A desk-shaped steel cabinet has a drawer above the operator's knees, and this part is the floor of the drawer's slot, its top 575 mm above the ground. Measured back from the cabinet's front face, it meets a front panel at 2 mm, and the top edge of the knee wall at 258 to 260 mm. The panel has a finger notch whose back lies at 42 mm, narrowing from 152 to 98 mm wide; the front posts' inner faces are 626 mm apart. Two drawer runners stand on it, 230 mm either side of the middle, each with M4 screws at 35 and 225 mm. The drawer carries 12 kg and opens 175 mm. Another sheet closes the space 23 mm below the top, so nothing there can be reached later. 200 a year.

The part has to hold runner screws over a space that is closed for good. I cut it by laser from 2 mm DC01 and weld it to the posts, knee wall and front panel, which support its edges.

An M4 thread in 2 mm sheet would have fewer than three turns. Four clinch nuts are pressed in from below instead; they can't drop or turn when a runner is changed. With the drawer open, 12 kg hangs 85 mm ahead of the front screws, and the rear pair, 190 mm behind them, holds 118 x 85 / 190 = 53 N. That is light work for two M4 nuts.

The front edge follows the back of the notched panel, so the weld has no gap to fill. The rest is a flat blank with no bends, 626 mm wide, with 2 mm radii at its rear corners.

CAD program (build123d, mm):

```python
"""Shelf. Origin on the ground, in the middle of the cabinet's footprint; the cabinet's front face lies at y = -340."""

import math
from functools import cache
from build123d import *

DOWN = (0, 0, -1)


def both(size, about=0):
    return about - size, about + size


def grid(xs, ys, zs):
    """All points with these coordinates; each is one number or several."""
    xs, ys, zs = (v if isinstance(v, (tuple, list)) else [v] for v in (xs, ys, zs))
    return [(x, y, z) for x in xs for y in ys for z in zs]


CLINCH_HOLE = {3: 4.2, 4: 5.4}
SHEET = 2
BEND = 2
DEPTH = 680
KNEE_X = 297
KNEE_Y = -82
SLOT_X, SHELF_Z = 313, 575
NOTCH_MOUTH, NOTCH_FLOOR, NOTCH_DEPTH = 75, 48, 40
DRAWER_L = 250
DRAWER_AT = (0, DRAWER_L / 2 - DEPTH / 2, SHELF_Z + 10)
RUNNER_X = 230
RUNNER_Y = DRAWER_AT[1] + 5
RUNNER_HOLES = both(95)
RUNNER_SCREWS = grid(both(RUNNER_X), [RUNNER_Y + y for y in RUNNER_HOLES], SHELF_Z)
PLANES = {"x": (Plane.YZ, 1), "y": (Plane.XZ, -1), "z": (Plane.XY, 1)}
CUT = Mode.SUBTRACT
ON_END = (Align.CENTER, Align.CENTER, Align.MIN)


def facing(point, way):
    return Plane(origin=point, z_dir=way).location


def outline(plane, corners):
    """A sketch through corners (u, v) or (u, v, radius)."""
    if sum(a[0] * b[1] - a[1] * b[0] for a, b in zip(corners, [*corners[1:], corners[0]])) < 0:
        corners = corners[::-1]
    with BuildSketch(plane) as sketch:
        Polygon(*[c[:2] for c in corners], align=None)
        for radius in {c[2] for c in corners if len(c) > 2 and c[2]}:
            fillet([v for v in sketch.vertices() if any(c[2:] == (radius,) and math.dist(c[:2], (v.X, v.Y)) < 1e-6 for c in corners)], radius)
    return sketch.sketch


def prism(axis, span, corners, mode=Mode.ADD):
    """An outline extruded along an axis; its corners lie on the other two axes, in the order x, y, z."""
    plane, sign = PLANES[axis]
    extrude(outline(plane.offset(sign * span[0]), corners), amount=span[1] - span[0], dir=plane.z_dir * sign, mode=mode)


def folded(face, t):
    """The section of a bent sheet, from the corners of one face; the metal lies to the left. A third number is a bend's inside radius."""
    near, far = [], []
    for k, corner in enumerate(face):
        ways = [(Vector(b[:2]) - Vector(a[:2])).normalized() for a, b in zip(face[max(k - 1, 0):], face[max(k - 1, 0) + 1:k + 2])]
        left = sum((Vector(-w.Y, w.X) for w in ways), Vector()) / (1 + ways[0].dot(ways[1]) if ways[1:] else 1)
        inside = corner[2] if len(corner) > 2 else min(BEND, t)
        radii = (0, 0) if not ways[1:] else (inside + t, inside) if ways[0].cross(ways[1]).Z > 0 else (inside, inside + t)
        near.append((*corner[:2], radii[0]))
        far.append((corner[0] + left.X * t, corner[1] + left.Y * t, radii[1]))
    return near + far[::-1]


def pegs(d, points, way, length, mode=Mode.ADD):
    with Locations(*[facing(p, way) for p in points]):
        Cylinder(d / 2, length, align=ON_END, mode=mode)


def drill(d, points, way, depth):
    pegs(d, points, way, depth, CUT)


def clinch(m, points, way):
    drill(CLINCH_HOLE[m], points, way, SHEET)


def fascia_section():
    front = -DEPTH / 2
    return folded([(-KNEE_X, front), (-NOTCH_MOUTH, front), (-NOTCH_FLOOR, front + NOTCH_DEPTH), (NOTCH_FLOOR, front + NOTCH_DEPTH), (NOTCH_MOUTH, front), (KNEE_X, front)], SHEET)


def notched_outline(half_width, rear, radius):
    """A plate whose front edge follows the back of the fascia."""
    front = SHEET - DEPTH / 2
    return [(half_width, front), *fascia_section()[7:11], (-half_width, front), (-half_width, rear, radius), (half_width, rear, radius)]


@cache
def make_shelf():
    with BuildPart() as shelf:
        prism("z", (SHELF_Z - SHEET, SHELF_Z), notched_outline(SLOT_X, KNEE_Y + SHEET, 2))
        clinch(4, RUNNER_SCREWS, DOWN)
    return shelf.part


result = make_shelf()
```
